Two upright hydraulic rams lift a truck's mast. Each needs a seat at its lower end, fixed to the side plate next to it.

Measured from the centre of the ram's base:

- The base is flat, 70 mm in diameter, with an M12 thread 18 mm deep in its middle.
- The side plate's upright face is 40 mm away.
- The ram presses down with up to 28 kN.
- The whole unit rolls over the truck's leg. At the end of travel, the leg's cover comes up to 28 mm below the base, so nothing may hang lower than that. Elsewhere the leg's top is 48 mm below the base.
- The ram must be replaceable.

Needed: 200 a year.

The seat is a short bracket that sticks out from the side plate. The force acts 40 mm from the weld: 28 kN x 40 mm = 1.1 kN m. Across 110 x 20 mm at the root that is about 153 MPa, less than half the yield of S355. A thinner 15 mm plate would reach 270 MPa.

Laser-cut plate is enough, as the outline is simple and the top can stay as rolled. From 110 mm at the side plate the foot narrows to 80 mm beyond the ram, with 25 mm corners, because the moment falls off outward. It reaches 42 mm past the centre, so the whole base is supported.

One M12 screw from below holds the ram and lets it be changed, once the unit is rolled off the leg. Over the leg at most 48 - 20 = 28 mm is free under the foot, and the screw is 35 mm long: 20 mm in the plate and 15 mm in the ram. Its head is countersunk. The underside stays flat at 20 mm below the base and clears the leg's cover by 8 mm.

The model, in CadQuery:

```python
"""Ram foot."""

import cadquery as cq

FREE = {3: 3.4, 4: 4.5, 5: 5.5, 6: 6.6, 8: 9, 10: 11, 12: 13.5, 14: 15.5, 16: 17.5, 20: 22}  # ISO 273 clearance holes
SUNK = {6: 13.6, 8: 18.1, 12: 27.1}  # countersinks for ISO 10642
OUTER_Y = 450
TOWER_T = 20
RAM_Y = 510
RAM_FOOT_T = 20


def make_ram_foot():
    y = OUTER_Y + TOWER_T - RAM_Y
    return (
        cq.Workplane("XY")
        .polyline([(-55, y), (55, y), (40, 42), (-40, 42)])
        .close()
        .extrude(-RAM_FOOT_T)
        .edges("|Z and >Y")
        .fillet(25)
        .faces("<Z")
        .workplane(origin=(0, 0, -RAM_FOOT_T))
        .cskHole(FREE[12], SUNK[12], 90)
    )


result = make_ram_foot()
```
